- Handle and scale of a hand pump: 1 to 10 mL in 0.2 mL steps, 8.84 mm of travel per mL. Heights are from the fixed drum's top, pump pressed down.
- Guard tube inside: 19 mm across. A 31 mm stop ring on it lies at 113.7 to 120.7 mm.
- Piston seat: M35 × 1, 11 mm long, its 39 mm shoulder at 135 mm.
- Volume stop: clamped on the wall from both sides by an M4 bolt, guided by 4.9 mm wide keys. At its lowest the bolt is at 17.7 mm and the keys reach 5.8 mm lower; it slides up 91 mm. Its pointer reads 10 mL at 27.5 mm, left of the bolt.
- Below: a fixed neck, 21 mm across, 5.8 mm high.
- 20 N sideways at the raised top puts 179 N on the stop ring and 159 N on the lower bearing.
- Gloved hands; steam at 121 °C; 20,000 a year.

The handle must run straight for its whole stroke, yet come off a long mould core. It is injection moulded in autoclavable PP.

- Outside it tapers from 39 mm at the top to 36 mm, and the bore tapers with it, so the wall below the thread stays 2.4 mm and the core releases.
- A tapered bore would be loose on the stop ring at one end of the stroke. Six ribs in it therefore stand parallel, on a 31.6 mm circle, with 0.3 mm a side all the way. Their wear under 179 N is to be tested.
- The floor's 19.3 mm hole runs on the guard over a length of 2.6 mm. The floor is dished by 3.6 mm, to clear the fixed neck.
- The slot is 5 mm wide and 107 mm long. Its lower end stops the keys.
- Beside it are 46 marks, 8.84 / 5 = 1.77 mm apart and 0.25 mm deep. Being moulded in, they cannot wash off. One slide forms slot and marks, so they stay in line.
- With marks alone, a dose can only be set by counting them, and is easily set wrong. The scale therefore has the figures 1 to 10, 3 mm high and 0.25 mm deep, each level with its mark: 10 at the lowest, 1 at the highest. They stand right of the slot, from 8 mm off its middle, clear of the pointer, and the same slide forms them. Their strokes are straight and 0.4 mm wide, like the marks.

The part in FreeCAD (millimetres):

```python
"""Sleeve. The grip. Its dished floor runs on the guard, and six straight ribs in its drafted bore run on the stop ring.

Origin on its underside, 5 mm above the drum's top with the pump pressed down.
SLEEVE_Z, SEAM_Z, KNOB_Z, MARK_10_Z and SLOT_TOP count from 70.5 mm below the drum's top.
"""

import FreeCAD as App
import Part
from FreeCAD import Vector
from math import pi, sin, tan

PLAY = 0.15  # a side, between mouldings
SLEEVE_Z, SEAM_Z = 75.5, 205.5
KNOB_Z, MARK_10_Z, SLOT_TOP = 88.2, 98, 189.5
BORE = 12
PER_ML = 1000 / (pi * BORE**2 / 4)
GUARD_D = 19
SLEEVE_R, SLEEVE_TOP_R, SLEEVE_WALL, SLOT_W = 18, 19.5, 2.4, 5
SLEEVE_H = SEAM_Z - SLEEVE_Z
SLEEVE_DISH, SLEEVE_RIBS, SLEEVE_RIB_W = 3.6, 6, 1.2
TAPER = (SLEEVE_TOP_R - SLEEVE_R) / SLEEVE_H
TICKS, TICKS_PER_ML, TICK_W, TICK_DEPTH = 46, 5, 0.4, 0.25
TICK_START, TICK_ENDS = 6, (9.2, 10.5, 14)  # fifths, odd and even millilitres
FIGURE_X, FIGURE_W, FIGURE_H, FIGURE_PITCH = 8, 1.8, 3, 2.4  # right of the slot; width and pitch are a digit's
DIGITS = "abcdef", "bc", "abdeg", "abcdg", "bcfg", "acdfg", "acdefg", "abc", "abcdefg", "abcdfg"  # the strokes of 0 to 9
KEY_L = 5.8
RING_R = 15.5
TOP_R = 22.5
SEAT_SCREW = 35
SEAT_SCREW_L = 11


def spin(*points):
    """Revolves an (r, z) profile about the upright axis; a third figure rounds that corner."""
    corners = [Vector(p[0], 0, p[1]) for p in points]
    stops = []
    for i, p in enumerate(points):
        corner = corners[i]
        if len(p) == 3:
            radius = p[2]
            a = (corners[i - 1] - corner).normalize()
            b = (corners[(i + 1) % len(corners)] - corner).normalize()
            half = a.getAngle(b) / 2
            middle = corner + (a + b).normalize() * (radius / sin(half) - radius)
            stops.append([corner + a * (radius / tan(half)), middle, corner + b * (radius / tan(half))])
        else:
            stops.append([corner])
    edges = []
    for i, stop in enumerate(stops):
        edges.append(Part.LineSegment(stops[i - 1][-1], stop[0]).toShape())
        if len(stop) == 3:
            edges.append(Part.Arc(*stop).toShape())
    return Part.Face(Part.Wire(edges)).revolve(Vector(0, 0, 0), Vector(0, 0, 1), 360)


def sleeve_r(z):
    return SLEEVE_R + TAPER * (z - SLEEVE_Z)


def make_digit(n, x, z):
    """A digit of straight strokes, as wide as the marks; x is its left side, z its middle."""
    w, t, top, half = FIGURE_W, TICK_W, FIGURE_H / 2, (FIGURE_H + TICK_W) / 2
    # clockwise from the top, then the middle: left side, foot, width, height
    strokes = {"a": (0, top - t, w, t), "b": (w - t, -t / 2, t, half), "c": (w - t, -top, t, half), "d": (0, -top, w, t),
               "e": (0, -top, t, half), "f": (0, -t / 2, t, half), "g": (0, -t / 2, w, t)}
    boxes = []
    for name in DIGITS[n]:
        left, low, width, height = strokes[name]
        boxes.append(Part.makeBox(width, TOP_R, height, Vector(x + left, -TOP_R, z + low)))
    return boxes[0].multiFuse(boxes[1:]).removeSplitter().Solids[0]


slot_low, slot_top = KNOB_Z - KEY_L - SLEEVE_Z, SLOT_TOP - SLEEVE_Z
hole, bore_top = GUARD_D / 2 + PLAY, SLEEVE_H - SEAT_SCREW_L - 2

ticks = []
for k in range(TICKS):
    end = TICK_ENDS[2 if k % (2 * TICKS_PER_ML) == 0 or k == TICKS - 1 else k % TICKS_PER_ML == 0]
    z = MARK_10_Z - SLEEVE_Z + k * PER_ML / TICKS_PER_ML
    ticks.append(Part.makeBox(end - TICK_START, TOP_R, TICK_W, Vector(-end, -TOP_R, z - TICK_W / 2)))
figures = []
for ml in range(1, 11):  # each level with its mark
    z = MARK_10_Z - SLEEVE_Z + (10 - ml) * PER_ML
    for i, n in enumerate(str(ml)):
        figures.append(make_digit(int(n), FIGURE_X + i * FIGURE_PITCH, z))
scale = Part.makeCompound(ticks + figures).cut(Part.makeCone(SLEEVE_R - TICK_DEPTH, SLEEVE_TOP_R - TICK_DEPTH, SLEEVE_H))

sleeve = spin((hole, SLEEVE_DISH), (SLEEVE_R - 3, 0), (SLEEVE_R, 0, 1.6), (SLEEVE_TOP_R, SLEEVE_H), (SEAT_SCREW / 2, SLEEVE_H),
              (SEAT_SCREW / 2, bore_top + 1.5), (sleeve_r(SLEEVE_Z + bore_top) - SLEEVE_WALL, bore_top),
              (sleeve_r(SLEEVE_Z + 2.2) - SLEEVE_WALL, 2.2, 0.6), (hole, SLEEVE_DISH + 2.6))

rib = Part.makeBox(1.7, SLEEVE_RIB_W, bore_top - slot_low, Vector(RING_R + 0.3, -SLEEVE_RIB_W / 2, slot_low))
# the two upright edges that face the axis
rib = rib.makeFillet(0.4, [e for e in rib.Edges if e.Length > 2 and e.CenterOfMass.x < RING_R + 1])
ribs = [rib.rotated(Vector(0, 0, 0), Vector(0, 0, 1), i * 360 / SLEEVE_RIBS) for i in range(SLEEVE_RIBS)]
sleeve = sleeve.multiFuse(ribs).removeSplitter()

r, arc_z = SLOT_W / 2, slot_top - SLOT_W / 2
slot = Part.Wire([
    Part.makePolygon([Vector(-r, 0, arc_z), Vector(-r, 0, slot_low), Vector(r, 0, slot_low), Vector(r, 0, arc_z)]),
    Part.Arc(Vector(r, 0, arc_z), Vector(0, 0, slot_top), Vector(-r, 0, arc_z)).toShape(),
])
sleeve = sleeve.cut(Part.Face(slot).extrude(Vector(0, -TOP_R, 0)))
sleeve = sleeve.cut(scale)

result = sleeve
Part.show(result)
```
